A door without visible fasteners covers the switchgear in a furnace cabinet. Sizes in mm, from the hinge axis, the front plane and the opening's lower edge.
- The opening is 484 wide and 388 high. The hinge axis is 12 from the right post's face and 9 behind the front plane.
- M6 pivots at top and bottom sit in nuts 11 across flats, inside the door. It stands on a 2 mm washer and opens 105 degrees.
- A push latch and a switch touch its inner face 460 left, at heights 305 and 245. Their bodies start 23 behind the front.
- A stay turns on an M5 stud at the door's lower edge, 110 left and 9 behind the front. Pushing the open door with 50 N pulls it with 440 N.
- An earth stud sits inside, 50 left, 105 up.
- 40 a year.

The door is one shallow tray, laser-cut and folded from 1.2 mm DC01, then painted. Its front stays plain, because nuts and studs all sit inside.

It measures 477 x 384 mm, which leaves 3 mm at the latch side, 4 mm at the hinge side and 2 mm above and below. The flanges are 20 mm deep: they stiffen the sheet and end 3 mm before the bodies of latch and switch.

The hinge edge is tight. With a gap of 3 mm here too, a sharp front corner would swing on 12.7 mm and strike the post, which is 12 mm from the axis. The bend's outer radius of 2.4 mm would bring that down to 11.7. The 0.3 mm left is too little: paint on door and post and the pivots' play take most of it, and a fold 0.2 mm out takes the rest, so the door could scrape the post. The hinge edge therefore comes in by 1 mm more, which puts the pivots 8 mm from the side. The corner then swings on 11.1 mm and clears by 0.9.

The M6 pivots pass 8 mm holes in the upper and lower flanges, 9 mm from the door's face and 8 mm from its side. This also leaves room for their nuts inside the folds: a nut's corners reach 6.4 mm from the axis, and the side flange begins at 6.8.

A 5 mm hole in the lower flange, 110 mm from the axis, takes the stay's stud. A pull of 440 N presses on its rim with 440 / (5 × 1.2) = 73 MPa.

CAD program (OpenSCAD, mm):

```openscad
// Right door. The middle of its opening is the origin, level with the door's front face; x points right, y up and z out of the cabinet.

$fn = 96;

BASE_Z = 85;
TOP_Z = 830;
SILL_H = 50;
APRON = 35;
SILL_Z = BASE_Z + SILL_H;
RAIL_Z = TOP_Z - APRON;
RIGHT_BAY = 484;
PANEL_T = 1.2;
PANEL_FOLD = 20;
RACK_PITCH = 105;
STRIP_H = 61;
STRIP_Z = RAIL_Z - 2 * RACK_PITCH - 1 - STRIP_H / 2;
DOOR_GAP = 3;
DOOR_LIFT = 2;
PIVOT_IN = 9;
HINGE_IN = 1;  // the hinge edge comes in by this, so that its corner clears the post
RIGHT_DOOR = [RIGHT_BAY - 2 * DOOR_GAP, STRIP_Z - STRIP_H / 2 - SILL_Z - 2 * DOOR_LIFT];
STAY_ARM = 110;

// A rectangle below y = 0 with its two top corners rounded.
module arch(w, h, r) {
    hull() {
        for (side = [-1, 1])
            translate([side * (w / 2 - r), -r]) circle(r);
        translate([-w / 2, -h]) square([w, h - r]);
    }
}

// The section of a sheet with a flange folded down at each end, of inner bend radius t.
module folded(span, fold, t) {
    difference() {
        arch(span, fold, 2 * t);
        translate([0, -t]) arch(span - 2 * t, fold, t);
    }
}

// A sheet with its face on z = 0 and four flanges folded to -z, which meet corner to corner.
module tray(w, h, fold, t) {
    for (s = [[w, h, 0], [h, w, 90]]) {
        span = s[0];
        length = s[1];
        flange = length - 2 * t - 0.4;
        rotate([0, 0, s[2]]) {
            rotate([90, 0, 0])
                linear_extrude(length - 4 * t, center = true)
                    folded(span, fold, t);
            for (x = [-span / 2, span / 2 - t])
                translate([x, -flange / 2, -fold])
                    cube([t, flange, fold - 2 * t]);
        }
    }
}

// The size is that between equal gaps; the hinge edge comes in from it, and the holes keep their places.
module door(size, hinge_side) {
    difference() {
        translate([-hinge_side * HINGE_IN / 2, 0, 0])
            tray(size[0] - HINGE_IN, size[1], PANEL_FOLD, PANEL_T);
        // pivot holes, through both flanges
        translate([hinge_side * (size[0] / 2 - PIVOT_IN), 0, -PIVOT_IN])
            rotate([90, 0, 0])
                cylinder(d = 8, h = 2 * size[1], center = true);
        // stay hole, in the lower flange only
        translate([hinge_side * (size[0] / 2 - PIVOT_IN - STAY_ARM), 0, -PIVOT_IN])
            rotate([90, 0, 0])
                cylinder(d = 5, h = size[1]);
    }
}

door(RIGHT_DOOR, 1);
```
